Between the flat wrist plate of a loading robot and its air-driven swivel unit sits a piece that turns the mounting face by 45 degrees. Its top meets the plate with four M6 screws from above on 46 x 56 mm and two 6 mm dowels 28 mm in front of and behind the centre of that face, which is the datum. The swivel unit, 94 mm wide along the slope and 200 mm across, bears on a face centred 45.4 mm to the right and 100.1 mm down that looks down and to the left; its four M6 screws are on 52 mm along the slope by 72 mm across, with 6 mm dowels 36 mm either side of centre, across the slope. Unit, grippers and parts weigh 22 kg and are braked at 13 m/s² in wet surroundings. Yearly need: 40.

Two accurate faces at 45 degrees, each with its own dowels, are simplest to hold in one solid block. A welded bracket would need both faces milled afterwards anyway. In 6061 the block weighs about 1.7 kg; in steel it would be 5 kg, all of it hanging on the robot's arm.

The top is 75 x 90 mm, which leaves at least 14 mm outside the screw lines. From there the right flank widens at 27 degrees until it reaches 81 mm from the centre. The swivel unit's edge lies at 45.4 + 47 × cos 45° = 78.6 mm, so the unit is backed over its full 94 mm along the slope. The left side is only 17 mm high, where the sloping face runs out.

The threads are 15 mm deep on top and 13 mm in the slope, at least two diameters in aluminium. The dowels are pressed into reamed seats 10 mm deep. The slope is milled with the block on an angle plate.

CAD program (OpenSCAD, mm):

```openscad
// Neck.

$fn = 96;

RAM_Z = 2170;
RAM_FLANGE_T = 12;
ADAPTER_T = 20;
GUIDE_PIN_L = 40;
DOWEL_PRESS = 0.02;
DOWEL_SEAT = 10;
ADAPTER_Z = RAM_Z - RAM_FLANGE_T - ADAPTER_T;
SPRUNG_Z = ADAPTER_Z - GUIDE_PIN_L;
// where the swivel's axis meets those of both grippers
SWIVEL_U = -15;
SWIVEL_Z = 1930;
SWIVEL_TILT = 45;
TABLE_FACE = 20;
TABLE_T = 16;
SWIVEL = [94, 200, 60];
SWIVEL_PITCH = [52, 72];
SWIVEL_BACK = TABLE_FACE + TABLE_T + SWIVEL[2];
NECK_U = 7.5;
NECK_W = 75;
NECK_L = 90;
NECK_PITCH = [46, 56];
// it widens to the right, down to the seat of the swivel unit
NECK_REACH = 81;
NECK_FLARE = 27;
NECK_DOWELS = [[0, -28], [0, 28]];
SWIVEL_DOWELS = [[0, -36], [0, 36]];
PITCH = 1; // of the M6 threads
eps = 0.01;

function grid(pitch) = [for (i = [-1, 1], j = [-1, 1]) [i * pitch[0] / 2, j * pitch[1] / 2]];

module drill(points, d, depth) {
    for (p = points)
        translate([p[0], p[1], -depth])
            cylinder(d = d, h = depth + eps);
}

// Blind threads, with the tap drill three pitches deeper.
module tap(points, d, depth) {
    drill(points, d, depth);
    drill(points, d - PITCH, depth + 3 * PITCH);
}

// Blind reamed holes, with the drill a little deeper.
module dowel_seats(points, d, past = 2) {
    drill(points, d - DOWEL_PRESS, DOWEL_SEAT);
    drill(points, d - 0.2, DOWEL_SEAT + past);
}

face_x = SWIVEL_U - NECK_U + SWIVEL_BACK * sin(SWIVEL_TILT);
face_z = SWIVEL_Z - SPRUNG_Z + SWIVEL_BACK * cos(SWIVEL_TILT);
slope = tan(SWIVEL_TILT);
w = NECK_W / 2;
knee = (w - NECK_REACH) / tan(NECK_FLARE);

module neck() {
    difference() {
        rotate([90, 0, 0])
            linear_extrude(height = NECK_L, center = true)
                polygon([
                    [-w, 0],
                    [-w, face_z + (w + face_x) * slope],
                    [NECK_REACH, face_z - (NECK_REACH - face_x) * slope],
                    [NECK_REACH, knee],
                    [w, 0]
                ]);

        tap(grid(NECK_PITCH), 6, 15);
        dowel_seats(NECK_DOWELS, 6);

        // seat of the swivel unit
        translate([face_x, 0, face_z])
            rotate([0, SWIVEL_TILT, 0])
                rotate([180, 0, 0]) {
                    tap(grid(SWIVEL_PITCH), 6, 13);
                    dowel_seats(SWIVEL_DOWELS, 6);
                }
    }
}

neck();
```
